Behind four panel sockets lie open terminals at up to 80 V, and this part closes them in. Datum: middle of the panel's lower rear edge, on the breadboard; y runs to the rear, z up.
- The panel is an angle. Its foot spans x = ±62.5 and y = -75 to 0 and is 3 mm thick. Its upright at the rear ends at z = 47.5.
- Two pillars end at z = 48, at x = ±55, y = -20, with M3 threads in their tops. They are brass, and earthed through the panel.
- Two flat cable bands, 19 mm wide, enter from the front at x = ±30, up to z = 5.2. One 2.2 mm earth lead enters at x = -12.5.
- A moving arm passes at z = 52.
- It comes off for wiring with the cables in place.
- 25 a year.

The upright already closes the rear, so a top with three flanges is enough. It carries no load, and 1.5 mm 5052-H32 sheet holds its shape once folded. It is laser-cut and bent, the sides first; the front flange then closes the corners.

The top rests on the pillars at z = 48, so it clears the upright by 0.5 mm and ends at 49.5, 2.5 mm below the moving arm. The flanges stand 0.5 mm outside the foot all round and stop 0.5 mm above the breadboard, so the cover drops on without scraping.

The cables enter through notches in the front flange's lower edge: two of 20 mm and one of 4 mm, up to z = 7. Because they are open below, the cover lifts away without unplugging anything. Small reliefs at the upper corners let the three bends meet. Two M3 button-head screws hold it; their heads end at z = 51.15, 0.85 mm below the arm's level, where cap heads would reach 52.5. It is anodised black, but the seats of the two screw heads are masked and stay bare: through them the screws and pillars earth the cover, which a loose 80 V wire could otherwise make live.

The model, in OpenSCAD:

```openscad
// Connector cover.

$fn = 96;
eps = 0.01;

CLEARANCE = 3.4;  // M3
BOTH = [-1, 1];

GRID = 25;
CHANNEL = 9.5;
SHEET_T = 3;
PANEL_L = 125;
PANEL_FOOT = 75;
PANEL_COLUMNS = [-30, 30];
SPACERS = [for (k = BOTH) [k * 55, -20]];
SPACER_L = 45;

// the cover over the sockets' wiring
LID_T = 1.5;
LID_R = 1.5;
LID_GAP = 0.5;
LID_FOOT = 0.5;
LID_RELIEF = 1;
LID_SIDE = PANEL_L / 2 + LID_GAP + LID_T;
LID_FRONT = PANEL_FOOT + LID_GAP + LID_T;
LID_TOP = SHEET_T + SPACER_L + LID_T;
LID_BEND = LID_R + LID_T;

// for the bands and the earth lead: middle, width
LID_NOTCHES = [for (x = PANEL_COLUMNS) [x, 2 * CHANNEL + 1], [-GRID / 2, 4]];
LID_NOTCH_Z = 7;

corner = LID_TOP - LID_BEND - LID_RELIEF;

// A section with rounded top corners, symmetric about its second axis.
module arch(side, foot, top, radius) {
    hull() {
        translate([-side, foot])
            square([2 * side, 1]);
        for (k = BOTH)
            translate([k * (side - radius), top - radius])
                circle(radius);
    }
}

// Sheet bent down at both sides.
module bent_sheet(side) {
    difference() {
        arch(side, LID_FOOT, LID_TOP, LID_BEND);
        arch(side - LID_T, LID_FOOT - eps, LID_TOP - LID_T, LID_R);
    }
}

module shell() {
    // top and sides
    rotate([90, 0, 0])
        linear_extrude(LID_FRONT - LID_BEND)
            bent_sheet(LID_SIDE);

    // top and front
    translate([LID_BEND - LID_SIDE, 0, 0])
        rotate([90, 0, 90])
            linear_extrude(2 * (LID_SIDE - LID_BEND))
                intersection() {
                    bent_sheet(LID_FRONT);
                    translate([-LID_FRONT - eps, 0])
                        square([LID_FRONT + eps, LID_TOP + eps]);
                }

    // walls up to the corner reliefs
    translate([-LID_SIDE, -LID_FRONT, LID_FOOT])
        cube([2 * LID_SIDE, LID_T, corner - LID_FOOT]);
    for (k = BOTH)
        translate([k * (LID_SIDE - LID_T / 2) - LID_T / 2, -PANEL_FOOT, LID_FOOT])
            cube([LID_T, PANEL_FOOT, corner - LID_FOOT]);
}

difference() {
    shell();

    for (notch = LID_NOTCHES)
        translate([notch[0] - notch[1] / 2, -LID_FRONT - eps, 0])
            cube([notch[1], LID_FRONT - PANEL_FOOT + eps, LID_NOTCH_Z]);

    for (spot = SPACERS)
        translate([spot[0], spot[1], LID_TOP - LID_T - eps])
            cylinder(d = CLEARANCE, h = LID_T + 2 * eps);
}
```
